- Carries one road wheel of a small tracked robot, overhung from a side wall 2 mm thick.
- Datum: the wall's outer face, distances outward in mm.
- The wall's hole can be cut to suit. At one of three places it becomes a slot along the floor, for track tension.
- Wheel: two ball bearings, bore 6, inner ring 7.6 across, with outermost faces at 12.9 and 35.1. Shields start at 7.8 across.
- An end cap with a flat seat retains the wheel, which needs about 0.3 of end float.
- Both the wall and the cap are held by M3 × 8 screws, the wall's from inside through a washer of 0.5 or 0.8. The axle must not turn while either is tightened.
- Load: up to 75 N across the axle, at 24.
- Quantity: 1,800 a year, for dry rooms.

75 N acts 11.1 mm beyond the shoulder, which puts 830 N mm on the journal. At 5.98 mm diameter that is about 40 MPa, so aluminium 6061-T6 does, and it turns quickly.

The foot is 11 mm across to spread the clamping on the wall and to bridge the slot. An M3 screw at 1.2 N m pulls with roughly 2,000 N. Beside the slot the foot still bears 4.7 mm from its axis, so that resists about 9 N m, against the load's 1.8.

A 5.6 mm pilot with two milled flats, 4.4 mm apart, stops rotation in the wall. It is 1.6 mm long, so the washer pulls on the 2 mm wall and not on the pilot.

At the outer end of the foot a land of 7.5 mm touches only the bearing's inner ring. The journal ends at 35.4 mm, 0.3 beyond the bearing, so the cap seats on the axle and its screw never loads the balls. Both ends are tapped M3, 8.5 mm deep.

The model, in FreeCAD:

```python
"""Axle. z = 0 is the foot, which stands on the wall's outer face; the pilot's flats face along y."""

import math
import FreeCAD as App
import Part
from FreeCAD import Vector

WIDTH = 225
FRAME_W = 136
M3 = 3
M3_TAP_DRILL = 2.5
FRAME_OUT = FRAME_W / 2
TRACK_W = 41
TRACK_X = (WIDTH - TRACK_W) / 2
DISC_T = 2
POST_L = 17
WHEEL_W = POST_L + 2 * DISC_T
WHEEL_IN = TRACK_X - WHEEL_W / 2
FLANGE_T = 0.6
AXLE_D = 11
JOURNAL_D = 5.98  # the inner rings stand still and slide on it
PILOT_D, PILOT_AF, PILOT_L = 5.6, 4.4, 1.6  # its flats hold the axle while the screws are tightened
LAND_D, LAND_L = 7.5, 0.5  # bears on an inner ring only
END_FLOAT = 0.3  # of a wheel on its journal; the cap seats on the axle's end, so that no screw loads the balls
THREAD_L, DRILLED_L = 8.5, 10.5
EDGE = 0.3
AXLE_SHOULDER = WHEEL_IN - FLANGE_T - FRAME_OUT
BEARING_SPAN = WHEEL_W + 2 * FLANGE_T  # both flanges are pressed home on their discs
AXLE_END = AXLE_SHOULDER + BEARING_SPAN + END_FLOAT


def drill_point(d):
    return d / 2 / math.tan(math.radians(59))


def tapped(face, way):
    """Half section (r, z) of a blind M3 hole in the end at z = face, from its point to its mouth."""
    r = M3_TAP_DRILL / 2
    return [(0, face + way * (DRILLED_L + drill_point(M3_TAP_DRILL))), (r, face + way * DRILLED_L), (r, face + way * THREAD_L),
            (M3 / 2, face + way * THREAD_L), (M3 / 2, face + way * EDGE), (M3 / 2 + EDGE, face)]


pilot, foot, land, journal = PILOT_D / 2, AXLE_D / 2, LAND_D / 2, JOURNAL_D / 2
top = AXLE_SHOULDER - LAND_L
section = [*tapped(-PILOT_L, 1), (pilot - EDGE, -PILOT_L), (pilot, EDGE - PILOT_L), (pilot, 0), (foot - EDGE, 0), (foot, EDGE),
           (foot, top - EDGE), (foot - EDGE, top), (land, top), (land, AXLE_SHOULDER), (journal, AXLE_SHOULDER),
           (journal, AXLE_END - EDGE), (journal - EDGE, AXLE_END), *reversed(tapped(AXLE_END, -1))]
points = [Vector(0, r, z) for r, z in section]
profile = Part.Face(Part.makePolygon(points + points[:1]))
axle = profile.revolve(Vector(0, 0, 0), Vector(0, 0, 1), 360)
for y in (-PILOT_AF / 2 - PILOT_D, PILOT_AF / 2):
    axle = axle.cut(Part.makeBox(PILOT_D, PILOT_D, PILOT_L, Vector(-PILOT_D / 2, y, -PILOT_L)))

result = axle.removeSplitter()
Part.show(result)
```
